The optical port of a pocket laser needs a cover that stays on the tool when it is open. Yearly need: 50,000.

Measure forward from the rear edge of a groove round the tool's head. The groove is 4.6 mm wide with a floor 21.8 across; the head beside it is about 26 across. The port's steel nose lies on the same axis, 4.3 across, from 11.2 to 17.3. Two horns flank it, 15 apart, and end at 20.5; the gap between them starts at 8.7, with corners of radius 6.5. A channel under the head leads forward from the groove, 11 wide there and 7.9 at 8.7, where it opens into that gap; its floor is 10.9 from the axis.

The cover must keep out dust, pull off with two fingers and swing clear of a plug. It may reach 13.5 mm past the horns. It lives in tool bags from -20 to +50 °C.

One TPE moulding does three jobs: a band that holds on to the head, a strap, and the cap itself. Nothing needs joining, and nothing can be lost.

Both bores grip by being under size. The band's 21.2 mm bore stretches 3% onto the 21.8 groove; the cap's 4.1 bore stretches 5% over the 4.3 nose. The bore is 6.5 deep, so the 6.1 nose does not bottom. At 8.2 across, the cap leaves 3.4 mm to each horn, and 1.8 at its rear edge, where the gap's corners are rounded.

The strap is 5.2 × 2.2 and flares to 10.6 where it leaves the band, 0.2 clear of the channel on each side. It runs forward under the nose and turns back into the cap's front in a half circle, 13.5 past the horns. That free length lets it bend aside.

The strap lies in one plane, where the mould parts; a slide forms the two bores.

CAD program (FreeCAD, mm):

```python
"""Dust cap. Band, strap and cap in one.

X runs forward on the head's axis from the head's rear face, 50.5 behind the groove's rear edge; Z is up.
"""

import FreeCAD as App
import Part
from FreeCAD import Vector

LENGTH = 180
HEAD_AT = 95.5
HEAD_LEN = 71
BAND_AT = 50.5
BAND_W = 4.6
BAND_R = 13.1
FLANGE_AT = 55.1
FLANGE_T = 1
NUT_BODY = 5
NUT_L = 11.7
STEP_L = 0.6
CAP_D, CAP_L, CAP_BORE, BAND_BORE = 8.2, 8.8, 4.1, 21.2  # both bores grip by being under size
STRAP_W, STRAP_T, STRAP_ROOT, STRAP_DROP = 5.2, 2.2, 11, 11.8
NUT_AT = FLANGE_AT + FLANGE_T
CAP_AT = NUT_AT + NUT_BODY + STEP_L


def rod(radius, start=0.0, end=HEAD_LEN):
    """A cylinder on the head's axis."""
    return Part.makeCylinder(radius, end - start, Vector(start, 0, 0), Vector(1, 0, 0))


def round_ends(shape, radius):
    """Fillet the circular edges of a rod."""
    return shape.makeFillet(radius, [e for e in shape.Edges if isinstance(e.Curve, Part.Circle)])


def strap_root():
    """The flare from band to strap, as a prism."""
    x0, x1 = BAND_AT + BAND_W - 0.5, CAP_AT
    outline = Part.makePolygon([
        Vector(x0, -STRAP_ROOT / 2, -8),
        Vector(x1, -STRAP_W / 2 - 0.2, -8),
        Vector(x1, STRAP_W / 2 + 0.2, -8),
        Vector(x0, STRAP_ROOT / 2, -8),
        Vector(x0, -STRAP_ROOT / 2, -8),
    ])
    return Part.Face(outline).extrude(Vector(0, 0, -8))


def strap_section(x, corner):
    """The strap's outline across X, with rounded corners."""
    y, z = STRAP_W / 2 - corner, STRAP_T / 2 - corner
    core = Part.makePolygon([
        Vector(x, -y, -z), Vector(x, y, -z), Vector(x, y, z), Vector(x, -y, z), Vector(x, -y, -z)
    ])
    return Part.Face(core).makeOffset2D(corner).Wires[0]


turn = LENGTH - HEAD_AT - (STRAP_DROP + STRAP_T) / 2
start = Vector(CAP_AT + CAP_L - 1, 0, 0)
bend_top = Vector(turn, 0, 0)
bend_mid = Vector(turn + STRAP_DROP / 2, 0, -STRAP_DROP / 2)
bend_low = Vector(turn, 0, -STRAP_DROP)
end = Vector(CAP_AT - 1, 0, -STRAP_DROP)
path = Part.Wire([
    Part.LineSegment(start, bend_top).toShape(),
    Part.Arc(bend_top, bend_mid, bend_low).toShape(),
    Part.LineSegment(bend_low, end).toShape(),
])
strap = path.makePipeShell([strap_section(start.x, 0.4)], True, False)
band = round_ends(rod(BAND_R, BAND_AT, BAND_AT + BAND_W), 0.4)
cup = round_ends(rod(CAP_D / 2, CAP_AT, CAP_AT + CAP_L), 0.8)

result = (
    strap.fuse(band)
    .fuse(strap_root().common(rod(BAND_R - 0.1)))
    .cut(rod(BAND_BORE / 2, 0, CAP_AT))
    .fuse(cup)
    .cut(rod(CAP_BORE / 2, CAP_AT, NUT_AT + NUT_L + 0.4))
    .removeSplitter()
)
Part.show(result)
```
